This is the floor of the carriage that carries an auger drive. The gearbox hangs below it; its axis is the datum. The gearbox has a 122 mm flange, a 76 mm neck that passes up through the floor, and eight M10 threads 18 mm deep on a 104 mm circle. Four 22 mm posts stand on top at x ±58, y ±55, tapped M10 from below, and carry the carriage's roof. The carriage's upright back plate, 16 mm thick steel, has its front face at y = 69 and its lower edge level with the floor's underside. The floor must pass 2,500 N m of torque and 12.5 kN of thrust from the gearbox to that back plate. It works outdoors in mud; 12 are needed a year.

The torque has to go from a bolt circle into one straight edge, so I use a single thick plate welded along the back plate. It is 19.05 mm S355, 150 mm wide, and runs from y −75 to y 69. Across that width the torque gives 2,500,000 / 71,400 = 35 MPa. The thrust bends the plate at the weld with 12,500 × 69 / 9,070 = 95 MPa, which is why it is thick.

A 76.4 mm hole centres the gearbox's neck. Twelve 11 mm clearance holes take M10 screws: eight down into the gearbox, 6 kN each from the torque, and four up into the posts. The plate's thickness lets one screw, M10 × 35, serve both with 16 mm of thread. The post screws' heads stay outside the gearbox's flange. The two front corners are rounded to 6 mm; the rear ones stay square for the weld. Fillets have no room there: there is no corner for one underneath, where the two plates are level, and on top the rear posts stand 3 mm from the back plate. So the rear edge has a 6 mm × 45° bevel above and below, filled with weld and ground flush before the posts go on, as their feet overlap the upper seam by 3 mm. The two 6 mm seams see 12,500 × 69 / 8,610 = 100 MPa from the thrust and 2,500,000 / 45,000 = 56 MPa from the torque, which S355 carries. Laser cutting gives the outline; the neck's hole is bored, the twelve screw holes are drilled, and the bevels are milled.

The part in CadQuery (millimetres):

```python
"""Carriage base."""

import cadquery as cq

T16 = 15.88
T19 = 19.05
CLEAR = {3: 3.4, 4: 4.5, 5: 5.5, 6: 6.6, 8: 9, 10: 11, 12: 13.5, 16: 17.5, 20: 22}
GIB_FACE = 245
DRIVE_Y = 160
CAGE = 150
CAGE_POSTS = (116, 110)
GEARBOX_PCD = 104
WELD_BEVEL = 6  # above and below, along the back plate

CAGE_BACK = GIB_FACE - T16

front = -CAGE / 2
back = CAGE_BACK - DRIVE_Y

base = (
    cq.Workplane("XY")
    .moveTo(0, (front + back) / 2)
    .rect(CAGE, back - front)
    .extrude(T19 / 2, both=True)
    .edges("|Z and <Y")
    .fillet(6)
    .edges("|X and >Y")
    .chamfer(WELD_BEVEL)  # filled with weld and ground flush
)

base = (
    base.faces(">Z")
    .workplane(origin=(0, 0, 0))
    .hole(76.4)
    .polarArray(GEARBOX_PCD / 2, 0, 360, 8)
    .hole(CLEAR[10])
    .rarray(*CAGE_POSTS, 2, 2)
    .hole(CLEAR[10])
)

result = base
```
